- Closes the battery opening at the back of a robot's base. Behind it belong two lithium cells, each 14.5 × 33.5 mm, in spring clips with one M3 screw each, and a 54 × 38 mm circuit board with M3 holes at 45 × 29 mm.
- The opening is 108 × 40 mm, in a steel panel with four M4 threads at 123 × 34 mm round the same centre.
- Neighbours on the panel: a socket's flange begins 28.5 mm above the centre, and 8.5 mm screw heads stand 75 mm to each side.
- A technician changes cells on site, one at a time, without losing a screw or a nut inside the base.
- 400 a year.

If the cells stayed in the base, the technician would have to work through a 40 mm slot. I mount cells and board on the cover's inner face, so everything comes out in the hand with four screws.

The cover is 134 × 48 mm. That overlaps the opening by 13 mm at the ends and 4 mm above and below, and stays 4.5 mm clear of the socket. It is 4 mm S235, laser cut, so the M3 threads for clips and board have eight turns in the plate and no nut can drop into the base.

The two clips sit side by side, 43 and 22 mm left of centre, and the board is centred 25 mm to the right. Together they stay inside the opening's 108 mm. The threads are drilled and tapped in a jig, the edges are tumbled, and the threads are masked for painting.

The model, in FreeCAD:

```python
"""Battery cover."""

import FreeCAD as App
import Part
from FreeCAD import Vector

PANEL_T = 4
HATCH_SIZE = (134, 48)
HATCH_PITCH = (123, 34)
CELLS_AT = ((-43, 0), (-22, 0))
BOARD_AT = (25, 0)
BOARD_PITCH = (45, 29)
CORNER_R = 5
M3 = 3
M4_CLEAR = 4.5


def corners(pitch, at=(0, 0)):
    return [(at[0] + i * pitch[0] / 2, at[1] + j * pitch[1] / 2) for i in (-1, 1) for j in (-1, 1)]


def round_holes(places, d):
    return [Part.makeCylinder(d / 2, PANEL_T + 2, Vector(x, y, -1)) for x, y in places]


def battery_cover():
    length, width = HATCH_SIZE
    sheet = Part.makeBox(length, width, PANEL_T, Vector(-length / 2, -width / 2, 0))
    upright = [e for e in sheet.Edges if e.BoundBox.ZLength > PANEL_T / 2]
    sheet = sheet.makeFillet(CORNER_R, upright)

    holes = round_holes(corners(HATCH_PITCH), M4_CLEAR)
    holes += round_holes(CELLS_AT, M3)
    holes += round_holes(corners(BOARD_PITCH, BOARD_AT), M3)
    return sheet.cut(holes)


result = battery_cover()
Part.show(result)
```
